The load lock of a wafer coater is a flat welded box that is pumped out and vented about once an hour. This wall closes the end away from the chamber.

- Opening to close: 686 mm between the side walls and 145 mm between floor and roof, square.
- Neighbours: side walls and roof of 12 mm stainless plate, floor of 20 mm. All joints are vacuum-tight.
- Load: one atmosphere from outside.
- The inner face is also the home stop of a carriage, which pushes on it with up to 140 N, 81 to 85 mm above the floor.
- No ports.
- High vacuum inside: no paint, no trapped gaps, easy to wipe.
- 25 a year.

Air pressure is easily borne. The wall spans only 145 mm between floor and roof; in 12 mm plate that makes 0.101 x 145² / 8 = 266 N mm per mm of width, or 11 MPa. It bows by about 0.02 mm, so the carriage's stop stays where it is. Six millimetres would see 44 MPa and hold too.

I still take 12 mm. It is the plate of the side walls and roof, so the wall comes out of the same sheet. Edges of equal thickness also take the weld's heat alike and warp less than a thin wall between thick ones.

The material is 304, like the rest of the box, so that it can be TIG welded from inside and electropolished. The piece is a plain laser-cut rectangle, 686 x 145 mm. The carriage's light push needs no pad, and without one there is no gap that traps gas.

The model, in build123d:

```python
"""Lock end wall. z = 0 is the underside of the lock's floor, 20 below the face from which the brief measures; the inner face is at x = -12."""

from build123d import *

UP = Rot(0, 0, 0)
LOCK_HALF = 355
LOCK_H = 177
LOCK_T = 12
LOCK_FLOOR_T = 20
LOCK_IN = LOCK_HALF - LOCK_T


def block(x0, x1, y0, y1, z0, z1, mode=Mode.ADD, place=UP):
    with Locations(place * Pos((x0 + x1) / 2, (y0 + y1) / 2, (z0 + z1) / 2)):
        Box(abs(x1 - x0), abs(y1 - y0), abs(z1 - z0), mode=mode)


with BuildPart() as wall:
    block(-LOCK_T, 0, -LOCK_IN, LOCK_IN, LOCK_FLOOR_T, LOCK_H - LOCK_T)

result = wall.part
```
